A pneumatic welding clamp stands on this piece, which joins its two side plates at the foot. Datum: centre of the underside; x along the clamp, z up.

- Welding bed: M16 bolts at (±199, ±32.5), 8 mm dowels at (±205, ±51), M8 threads at (±190, ±51).
- Side plates bear at y = ±71. Each has four M12 screws at x = ±26 and ±87.5 and two 12 mm dowels at x = ±50, all at z = 10.5. The dowels project 11 mm inward; their spacing may scatter.
- A hardened stop stands at the centre, its shim on z = 20. It has a 20 mm pilot that reaches 4 mm down and an M10 screw. It takes 3.9 kN each time the clamp closes empty.
- The covers above end 238 mm from the middle on the shorter side; stay inside them.
- Weld spatter, shop air.
- 300 a year.

A flat plate does this job. I mill it from 6061 and anodise it: 448 x 142 x 20 mm, which leaves 25 mm between the M16 centres and each end.

The side screws need depth, so their threads run 22.5 mm into the edges. At z = 10.5 a 12 mm dowel hole leaves 4.5 mm below and 3.5 mm above. The plate therefore keeps its full 20 mm out to x = 105, past the last side screw. Beyond that a 4 mm recess between 10 mm rims takes off about 0.3 kg.

On each edge one dowel meets a round hole and the other a slot 2 mm longer than wide. The slot points at the hole, so the pair locates the plate even if its spacing is slightly off. Both are 13 mm deep for 11 mm of dowel.

The stop's seat is 5 mm deep, so the 4 mm of pilot never touches its floor and the load goes through the shim.

CAD program (build123d, mm):

```python
"""Base."""

from build123d import *

PITCH = {3: 0.5, 5: 0.8, 6: 1, 8: 1.25, 10: 1.5, 12: 1.75, 14: 2}  # ISO 261 coarse threads
lead = 0.5  # chamfer on mouths and edges


def pair(x, y):
    return [(-x, y), (x, y)]


def four(x, y):
    return pair(x, -y) + pair(x, y)[::-1]


inner_y = 71
dowel_d = 12
dowel_float = 2  # by which a slot is longer than its dowel is thick
frame_thread = 22.5
foot_z = 10.5
foot_screws, foot_dowels = pair(26, foot_z) + pair(87.5, foot_z), pair(50, foot_z)
foot_dowel_hole = 13
base_x, base_t, base_floor, base_rim = 224, 20, 16, 10
recess_x, recess_r = 105, 10
base_bolt_d, base_bolts = 17.5, four(199, 32.5)  # for M16
base_pin_d, base_pins, base_taps = 8, four(205, 51), four(190, 51)
stop_pilot = (20, 5)


def hole(spots, d, depth=None, on=Plane.XY, mouth=lead):
    """Holes with a chamfered mouth, sunk from a plane."""
    with Locations(on), Locations(*spots):
        Hole(d / 2, depth)
        Cone(d / 2, d / 2 + mouth, mouth, align=(Align.CENTER, Align.CENTER, Align.MAX), mode=Mode.SUBTRACT)


def dowel_slot(spot, d, depth, on, turn=0):
    """A slot with a chamfered mouth, which holds a dowel across and leaves it free along."""
    with BuildSketch(on) as outline:
        with Locations(spot):
            SlotOverall(d + dowel_float, d, rotation=turn)
    extrude(outline.sketch, -depth, mode=Mode.SUBTRACT)
    chamfer(edges(Select.LAST).group_by(Axis(on.origin, on.z_dir))[-1], lead)


def tapped(spots, d, depth, on=Plane.XY):
    """Blind threads; the core hole goes three pitches further."""
    hole(spots, d, depth, on)
    with Locations(on), Locations(*spots):
        Hole((d - PITCH[d]) / 2, depth + 3 * PITCH[d])


def flanks():
    """Both faces of a cross member that meet the side plates."""
    return [Plane(origin=(0, s * inner_y, 0), x_dir=(-s, 0, 0), z_dir=(0, s, 0)) for s in (-1, 1)]


floor = Plane.XY.offset(base_floor)
with BuildPart() as base:
    with BuildSketch():
        Rectangle(2 * base_x, 2 * inner_y)
    extrude(amount=base_t)
    with BuildSketch(floor):
        with Locations(*pair(base_x, 0)):
            RectangleRounded(2 * (base_x - recess_x), 2 * (inner_y - base_rim), recess_r)
    extrude(amount=base_t, mode=Mode.SUBTRACT)
    for spots, d in ((base_bolts, base_bolt_d), (base_pins, base_pin_d), (base_taps, 8)):
        hole(spots, d, on=floor)
    hole([(0, 0)], stop_pilot[0], stop_pilot[1], Plane.XY.offset(base_t))  # seat of the stop
    Hole(10 / 2)
    for flank in flanks():
        tapped(foot_screws, 12, frame_thread, flank)
        hole(foot_dowels[:1], dowel_d, foot_dowel_hole, flank)
        dowel_slot(foot_dowels[1], dowel_d, foot_dowel_hole, flank)

result = base.part
```
